Job: the hinge pin between a pruner's lever and its body.

The lever is a fork of die-cast aluminium, 18 mm over its outer faces, with a 6 mm reamed hole in each cheek. The cheeks are about 2.2 mm thick. Between them sits the body's lubricated bush, 6 mm bore and 12 mm long, centred in the fork. Take the fork's front face as datum.

A hard squeeze loads the pin with 2.9 kN across its axis; nothing pushes along it but knocks. The lever swings 44°. All the turning must happen in the bush, because the cheeks would wear. The front is in full view and should be smooth. No adjustment is needed here, and it should go together in seconds: we make 100,000 tools a year, which are left out in the rain.

With no side play to set, a headed pin and a spring clip are enough; a DIN 6799 clip snaps on from the side.

To make the pin turn with the lever, a knurled neck 2 mm long and 0.08 mm over the hole is pressed into the front cheek. The rest is 5.95 mm thick and runs in the bush with 0.05 mm of play.

If the bush bears evenly along its length, the pin bends with 1450 N x 4.9 mm over 20.7 mm³ = 340 MPa. Bolt steel 23MnB4 at 36 HRC carries that easily. It is cold headed, and the groove is rolled; grinding and nickel plating follow.

The groove starts 18.3 mm below the head, which leaves 0.3 mm of end play over the fork. It is 5 mm across at its bottom and 0.75 mm wide, with 1.5 mm of pin behind it. The domed head measures 9.5 x 2.4 mm.

The part in CadQuery (millimetres):

```python
"""Main pivot."""

import math

import cadquery as cq

MAIN_D = 6
PLAY = 0.05
HANDLE_W = 18
MAIN_CLIP = (5, 11, 0.7)
MAIN_HEAD = (9.5, 2.4)
END_PLAY, CLIP_PLAY, PIN_END, PIN_CHAMFER = 0.3, 0.05, 1.5, 0.6
NECK_LENGTH, KNURL = 2, 0.08  # a knurled neck, drawn smooth, so much over its hole, keeps the pin from turning in the front cheek
HANDLE_GRIP = HANDLE_W + END_PLAY


def domed_pin(shank, head, length):
    """A headed pin: the head stands on z = 0, the shank points down."""
    r, (across, high) = shank / 2, head
    rise = high - high / 4
    dome_r = ((across / 2) ** 2 + rise**2) / (2 * rise)
    half = math.asin(across / 2 / dome_r) / 2
    return (
        cq.Workplane("XZ")
        .moveTo(0, high)
        .lineTo(0, -length)
        .lineTo(r, -length)
        .lineTo(r, 0)
        .lineTo(across / 2, 0)
        .lineTo(across / 2, high / 4)
        .threePointArc(
            (dome_r * math.sin(half), high - dome_r * (1 - math.cos(half))),
            (0, high),
        )
        .close()
        .revolve(360, (0, 0, 0), (0, 1, 0))
        .faces("<Z")
        .edges()
        .chamfer(PIN_CHAMFER)
    )


def clipped_pin(shank, head, grip, clip):
    """A pin with a groove for a DIN 6799 clip."""
    groove_w = clip[2] + CLIP_PLAY
    groove = (
        cq.Workplane("XY")
        .workplane(offset=-grip)
        .circle(shank)
        .circle(clip[0] / 2)
        .extrude(-groove_w)
    )
    return domed_pin(shank, head, grip + groove_w + PIN_END).cut(groove)


plain = clipped_pin(MAIN_D - PLAY, MAIN_HEAD, HANDLE_GRIP, MAIN_CLIP)
hole = MAIN_D

neck = cq.Workplane("XY").circle((hole + KNURL) / 2).extrude(-NECK_LENGTH)

result = plain.union(neck)
```
